Torque has to get from a small gear train into a removable brush roller: 0.05 N m steadily, 0.15 at a jam, at 1,250 rpm. Zero is the roller-side face of the ball bearing that carries this part; outward, away from the roller, is positive, in mm.

- Bearing: 8 x 16 x 5, from 0 to 5; inner ring 10.5 across.
- Driving pinion: 13 teeth, module 0.7, 20 degrees, profile shift +0.3, axis 14.7 away, teeth from 5.2 to 10.2. A larger wheel on the same axis sweeps across from 10.2 outward.
- Roller: end face at -2.5, with a square socket 5.6 wide and 7 deep.
- Felt seal with an 8.1 bore, from -2.5 to -1.

The owner takes the roller out by swinging its far end down 9 degrees, then pulling it off. Hair and fine dust are everywhere. 300,000 a year.

Gear, shaft and driver are in line and lightly loaded, so one acetal moulding does all three, with no joints to slip.

- The pinion and centre distance call for 42 teeth together, so the gear has 29. It is 3.8 mm wide and ends 0.6 mm short of the larger wheel. At a jam its teeth carry 0.15 / 0.01015 = 15 N. If one tooth takes it all at its tip, 1.46 mm above a root 1.06 mm thick, that is 6 x 15 x 1.46 / (3.8 x 1.06²) = 31 MPa, about half of acetal's yield strength.
- A 10 mm shoulder bears on the bearing's inner ring only. The journal is 8.06 mm, a press fit.
- Past the bearing it drops to 7.9 mm, to run free through the felt.
- The drive peg is 5.4 mm square. Only its first 2 mm are straight; the remaining 4.2 mm taper at 10 degrees a side, so the roller can swing 9 degrees without binding. Twist at a jam gives 150 / (0.208 x 5.4³) = 4.6 MPa.
- A tapered hole, 3.6 mm at the gear end, thins the core against sink marks. It stops where the square starts, so the peg stays solid.

The part in CadQuery (millimetres):

```python
"""Roller coupling. Output gear, journal and square drive peg in one. The peg's taper lets the roller swing out.

z runs outward; z = 0 lies 3 outward of the bearing's roller-side face, so the bearing runs from -3 to 2 here."""

import cadquery as cq
from math import acos, cos, pi, radians, sin, tan

PRESS = 0.06
BRUSH_MODULE, BRUSH_TEETH, TRAIN_ANGLE = 0.7, (14, 48, 13, 29), 72  # teeth of the motor's pinion, the larger wheel, the driving pinion and this gear; direction of the driving pinion's axis from this one
DRIVE_SQUARE = 5.4
ROLLER_SWING = 9


def polar(r, angle):
    return r * cos(radians(angle)), r * sin(radians(angle))


def teeth(module, count, shift):
    """Involute spur teeth of 20 degrees, one of them on +x, thinned for backlash."""
    pressure, pitch = radians(20), module * count / 2
    base, tip, root = pitch * cos(pressure), pitch + module * (1 + shift), pitch - module * (1.25 - shift)
    middle = (base + tip) / 2
    involute = lambda a: tan(a) - a
    half = lambda r: ((pi / 2 + 2 * shift * tan(pressure) - 0.09) / count + involute(pressure) - involute(acos(min(base / r, 1)))) * 180 / pi
    outline = cq.Workplane("XY").moveTo(*polar(root, -half(root)))
    for k in range(count):
        a = k * 360 / count
        outline = (
            outline.lineTo(*polar(base, a - half(base)))
            .threePointArc(polar(middle, a - half(middle)), polar(tip, a - half(tip)))
            .lineTo(*polar(tip, a + half(tip)))
            .threePointArc(polar(middle, a + half(middle)), polar(base, a + half(base)))
            .lineTo(*polar(root, a + half(root)))
            .lineTo(*polar(root, a + 360 / count - half(root)))
        )
    return outline.close()


def inward(z):
    """A workplane at level z that faces the roller."""
    return cq.Workplane("YX", origin=(0, 0, z))


gear = (
    teeth(BRUSH_MODULE, BRUSH_TEETH[3], -0.3)
    .extrude(6.6 - 2.8)
    .rotate((0, 0, 0), (0, 0, 1), TRAIN_ANGLE + 180)
    .translate((0, 0, 2.8))
)
square = cq.Sketch().rect(DRIVE_SQUARE, DRIVE_SQUARE).vertices().fillet(0.9)

coupling = (
    gear
    .union(inward(2.8).circle(10 / 2).extrude(0.8))
    .union(inward(2).circle((8 + PRESS) / 2).extrude(5))
    .union(inward(-3).circle(7.9 / 2).extrude(2.3))
    .union(inward(-5.3).placeSketch(square).extrude(2))
    .union(inward(-7.3).placeSketch(square).extrude(4.2, taper=ROLLER_SWING + 1))
    .cut(inward(6.6).circle(3.6 / 2).extrude(6.6 + 5.3, taper=2))
)

result = coupling
```
